Two small gear motors hang side by side by their noses in each digit of a robot hand, and a circuit board runs down behind them. I'd like one piece that steadies the motors and carries the board's lower end.

The motors are 10 mm across, 45 mm long and 11 mm apart on centres. The board's inner face lies 6.3 mm behind their axes. It is 1 mm thick, and its lower fixing hole is on the centre line, 14.5 mm below the motors' mounting faces. The hole takes a 1.4 x 4 tapping screw. The next finger's motors begin 12 mm from our centre line. Its gear housing begins at 11.5 mm and, at the closest pair of fingers, reaches down to 15 mm below our motors' mounting faces. Motors must still slide out downward for replacement. Loads are only the board's weight and plugging forces. We need 1,000 a year.

The piece is a pair of rings with a foot, laser sintered in PA12. It needs no mould and insulates the motors from the board.

The bores are 10.1 mm, so a motor slides through with 0.1 mm of play while its nose does the real holding. Sintering strays by about 0.2 mm, though, and a bore of 9.9 mm would not let the motor in, so a 10.1 mm reamer must go through both. A bore that comes out wide has 0.3 mm of play, which does no harm. The outer wall is 0.95 mm. Full rings would make the saddle 23 mm wide and leave nothing to the next finger's gear housing: both would stand 11.5 mm from the centre line, and they would touch over the upper 3.5 mm of the saddle. So both rings are cut flat at 10 mm from the centre line, which leaves 1.5 mm to the housing and 2 mm to the next finger's motors. That opens each ring by 4.6 mm, too little for a 10 mm motor to slip out sideways. It is 6 mm long, enough to steady both cans.

The foot is 9 mm wide and reaches back to the board's face. Its 1.1 mm pilot hole is 3.6 mm deep, for the 3 mm of screw that pass the board. Sintered at that size it could come out at 1.3 mm, where a 1.4 mm screw hardly bites, so it is drawn at 0.8 mm and drilled out to 1.1 mm. The hole runs into the thick web between the rings and stays about 0.6 mm clear of both bores. I print it with the bores upright, so that the layers draw them round.

CAD program (build123d, mm):

```python
"""Motor saddle. z = 0 is the height of the board's lower screw, 14.5 mm below the motors' mounting faces, and z points up to them. The motors' axes lie at y = -11, and the board behind them, toward -y."""

import math
from collections import namedtuple
from build123d import *

Y = Vector(0, 1, 0)
Z = Vector(0, 0, 1)
CUT = Mode.SUBTRACT
SIDES = (1, -1)
MOTOR_X = 5.5
MOTOR_Y = -11
Motor = namedtuple("Motor", "d head can tail shaft flats")  # the tail is the encoder
GEAR_MOTOR = Motor(10, 13, 25, 7, 2, 1.5)
DRIVE_BOARD_Y = -17.3
SADDLE_L = 6
SADDLE_WALL = 1
SADDLE_HALF = 10  # from the centre line to the flats on the rings
GAP = 0.1


def rect(u0, u1, v0, v1, r=0):
    with BuildSketch(mode=Mode.PRIVATE) as s:
        with Locations(((u0 + u1) / 2, (v0 + v1) / 2)):
            RectangleRounded(abs(u1 - u0), abs(v1 - v0), r) if r else Rectangle(abs(u1 - u0), abs(v1 - v0))
    return s.sketch


def polar(centre, r, angle):
    return (centre[0] + r * math.cos(math.radians(angle)), centre[1] + r * math.sin(math.radians(angle)))


def outline(*corners):
    """A polygon through (u, v); a third number rounds that corner."""
    with BuildSketch(mode=Mode.PRIVATE) as s:
        Polygon(*[c[:2] for c in corners], align=None)
        for c in corners:
            if len(c) > 2 and c[2]:
                fillet(s.vertices().sort_by_distance((*c[:2], 0))[0], c[2])
    return s.sketch


def band(*circles):
    """The outline of a band stretched round circles (u, v, radius), listed anticlockwise; radius 0 is a corner."""
    leave = [math.degrees(math.atan2(b[1] - a[1], b[0] - a[0]) - math.acos((a[2] - b[2]) / math.dist(a[:2], b[:2]))) for a, b in zip(circles, circles[1:] + circles[:1])]
    with BuildSketch(mode=Mode.PRIVATE) as s:
        with BuildLine():
            for k, (a, b) in enumerate(zip(circles, circles[1:] + circles[:1])):
                if a[2]:
                    CenterArc(a[:2], a[2], leave[k - 1], (leave[k] - leave[k - 1]) % 360)
                Line(polar(a, a[2], leave[k]), polar(b, b[2], leave[k]))
        make_face()
    return s.sketch


def extrude_z(sketch, z0, z1, mode=Mode.ADD):
    """A sketch in (x, y), from z0 to z1."""
    return extrude(Plane.XY.offset(min(z0, z1)) * sketch, abs(z1 - z0), dir=Z, mode=mode)


def turned(*profile, on=Plane.XY, mode=Mode.ADD):
    """A profile in (diameter, z), revolved about the plane's normal."""
    return revolve(on * (Plane.XZ * outline(*[(p[0] / 2, *p[1:]) for p in profile])), Axis(on.origin, on.z_dir), mode=mode)


Bore = namedtuple("Bore", "kind at way d depth pilot pilot_depth mouth")


def drilled(at, way, d, depth, mouth=0):
    return Bore("drill", at, way, d, depth, d, depth, mouth)


def bore(holes):
    for h in holes:
        mouth = [(h.mouth, 0), (h.d, (h.mouth - h.d) / 2)] if h.mouth else [(h.d, 0)]
        pilot = [(h.pilot, h.depth), (h.pilot, h.pilot_depth)] if h.pilot_depth > h.depth else []
        turned((0, 0), *mouth, (h.d, h.depth), *pilot, (0, h.pilot_depth), on=Plane(h.at, z_dir=h.way), mode=CUT)


r = GEAR_MOTOR.d / 2 + SADDLE_WALL
with BuildPart() as p:
    extrude_z(band((MOTOR_X, MOTOR_Y, r), (-MOTOR_X, MOTOR_Y, r)), -SADDLE_L / 2, SADDLE_L / 2)
    extrude_z(rect(-MOTOR_X + 1, MOTOR_X - 1, DRIVE_BOARD_Y, MOTOR_Y), -SADDLE_L / 2, SADDLE_L / 2)
    for side in SIDES:  # flats that clear the next finger's gear housing
        extrude_z(rect(side * SADDLE_HALF, side * 2 * SADDLE_HALF, MOTOR_Y - 2 * r, MOTOR_Y + 2 * r), -SADDLE_L, SADDLE_L, CUT)
    bore([*[drilled((s * MOTOR_X, MOTOR_Y, SADDLE_L / 2), -Z, GEAR_MOTOR.d + GAP, SADDLE_L) for s in SIDES], drilled((0, DRIVE_BOARD_Y, 0), Y, 0.8, 3.6)])  # the screw's pilot hole is drilled out to 1.1 mm after sintering

result = p.part
```
